Design the upper plate of a quadcopter's body; we need 150 a year. It ties the tops of four hinge brackets and carries the battery tray.

Take the body's centre as origin, nose to −y. The brackets lie on the diagonals and are 40 mm wide. Each has M4 threads at radius 120, 10 mm either side of the diagonal, and one at radius 99 that also holds the tray. Full thrust pushes each bracket's top inward with about 320 N. A 12.5 mm spring washer on each hinge pin stands above the bracket at radius 140, 12.5 aside.

The body shell below is 156 mm square, with screw bosses at y −74, x ±16, ±30 and ±44. Its 20 mm antenna mast stands at y −87. Battery plugs sit at x ±43.3, y −61, with M3 threads 15 mm either side; their leads end in connectors of 15.6 x 8.2 mm that must pass through. Hands must reach the plugs inside before the tray goes on. Dust and damp.

The main loads lie in the plane of the plate, so a flat 2 mm sheet of 6061-T6 does the job. It is laser-cut, tumbled and anodised.

The outline is a 159 mm square with a 40 mm tongue along each diagonal. At the two outer screws a tongue keeps 31 x 2 mm of metal, so 320 N gives about 5 MPa. The tongues end at radius 128, which leaves 5.7 mm to the hinge's spring washers. An 8 mm radius eases each tongue into the square.

Four windows of 46 x 38 mm let fingers reach the plugs. Bars 12 mm wide remain between them and tie the sides together. The battery leads pass through slots of 20 x 9.5 mm, wide enough for their connectors. A notch in the front edge, cut on a 21 mm circle, clears the mast by 0.5 mm.

CAD program (build123d, mm):

```python
"""Deck plate."""

import math
from build123d import *

ARM_ANGLES = (225, 315, 45, 135)  # front right, front left, rear left, rear right
PLATE = 2
BLOCK_W = 40
PLATE_HALF = 79.5
DECK_TONGUE = 128
DECK_ROW = [(x, -74) for x in (-44, -30, -16, 16, 30, 44)]
MAST_Y = -87
MAST_D = 20
HINGE_R = 140
TRAY_SCREW_X = -41
DECK_SCREWS = [(-20, -10), (-20, 10)]
PACK_X = 43.3
DOCK_Y = -67
DOCK_SIZE = (24, 12, 9)
DOCK_SLOT = (20, 9.5)
DOCKS = [(x, DOCK_Y + DOCK_SIZE[1] / 2) for x in (-PACK_X, PACK_X)]
DOCK_SCREW_X = 15
DOCK_SCREWS = [(x + side * DOCK_SCREW_X, y) for x, y in DOCKS for side in (-1, 1)]


def outline(*corners):
    """A polygon; a third number rounds that corner."""
    with BuildSketch() as sketch:
        Polygon(*[c[:2] for c in corners], align=None)
        for x, y, radius in (c for c in corners if len(c) == 3):
            fillet(sketch.vertices().sort_by_distance((x, y, 0))[0], radius)
    return sketch.sketch


def on_arm(angle, x, y=0):
    """Where a point of a hinge lies in plan."""
    point = Vector(HINGE_R + x, y).rotate(Axis.Z, angle)
    return point.X, point.Y


def chassis_outline(tongue):
    root = PLATE_HALF * math.sqrt(2) - BLOCK_W / 2
    corners = [(root, -BLOCK_W / 2, 8), (tongue, -BLOCK_W / 2, 3), (tongue, BLOCK_W / 2, 3), (root, BLOCK_W / 2, 8)]
    return outline(*[(*on_arm(angle, r - HINGE_R, y), radius) for angle in sorted(ARM_ANGLES) for r, y, radius in corners])


with BuildPart() as plate:
    with BuildSketch():
        add(chassis_outline(DECK_TONGUE))
        with Locations((0, MAST_Y)):
            Circle(MAST_D / 2 + 0.5, mode=Mode.SUBTRACT)
        with Locations(*[on_arm(angle, *at) for angle in ARM_ANGLES for at in DECK_SCREWS + [(TRAY_SCREW_X, 0)]]):
            Circle(2.25, mode=Mode.SUBTRACT)
        with Locations(*DECK_ROW, *DOCK_SCREWS):
            Circle(1.7, mode=Mode.SUBTRACT)
        with Locations(*DOCKS):
            RectangleRounded(*DOCK_SLOT, 2, mode=Mode.SUBTRACT)  # pack leads
        with GridLocations(58, 50, 2, 2):
            RectangleRounded(46, 38, 10, mode=Mode.SUBTRACT)  # fingers reach the plugs here until the tray shuts them
    extrude(amount=PLATE)

result = plate.part
```
